A servo motor reads its angle from a small magnet on the rotor's rear end. Something has to hold that magnet on the axis. Zero is the shaft's end face, positive away from the shaft.

- Shaft: steel, 15 mm across at the end, with a reamed hole on its axis, 8 mm wide and 7 mm deep.
- Magnet: 6 mm across, 2.5 mm thick, magnetised across its diameter. Steel close behind it would weaken its field.
- Sensor board: its face stands at 5.2 mm, with the angle chip on the side toward the shaft. Leave at least 2 mm between magnet and board.
- The holder turns inside a fixed 26 mm opening.
- 3000 rpm, no load but its own inertia. Warm, dry and closed in.
- 2,000 motors a year, one in each.

The magnet's field must reach the chip and not leak into the steel shaft, so the holder is non-magnetic. Brass C360 does that and turns quickly; bar stock and one lathe make the whole part.

A head 10 mm wide and 3 mm high has a pocket for the magnet, 6.1 mm wide and 2.5 mm deep. The magnet lies flush with the head, which leaves 2.2 mm to the board for the chip and its air gap. Nearly 2 mm of wall surrounds it.

The stem is 6 mm long and 0.04 mm smaller than its 8 mm hole, a gap for adhesive. With no torque to carry, a bond is enough. The stem is wider than the magnet, so 6.5 mm of brass lies straight behind the magnet before any steel. The hole is 1 mm deeper than the stem, so the head seats on the shaft's end and sets the height.

The model, in build123d:

```python
"""Magnet holder."""

from build123d import *

BOND = 0.04  # retaining compound
LEAD = 0.5  # lead-in chamfer
EDGE = 0.2  # broken edge
HOLDER_D, HOLDER_L, HOLDER_STEM_D, HOLDER_STEM_L, SENSOR_MAGNET = 10, 3, 8, 6, (6, 2.5)


def half_section(points):
    with BuildSketch(Plane.XZ) as sketch:
        Polygon(*[(p[0] / 2, p[1]) for p in points], align=None)
        for d, z, size in (p for p in points if len(p) == 3):
            corner = sketch.vertices().sort_by_distance((d / 2, z, 0))[0]
            chamfer(corner, size) if size > 0 else fillet(corner, -size)
    return sketch.sketch


HOLDER = [(0, -HOLDER_STEM_L), (HOLDER_STEM_D - BOND, -HOLDER_STEM_L, LEAD), (HOLDER_STEM_D - BOND, 0), (HOLDER_D, 0), (HOLDER_D, HOLDER_L, EDGE),
          (SENSOR_MAGNET[0] + 0.1, HOLDER_L, EDGE), (SENSOR_MAGNET[0] + 0.1, HOLDER_L - SENSOR_MAGNET[1]), (0, HOLDER_L - SENSOR_MAGNET[1])]

with BuildPart() as holder:
    revolve(half_section(HOLDER), Axis.Z)

result = holder.part
```
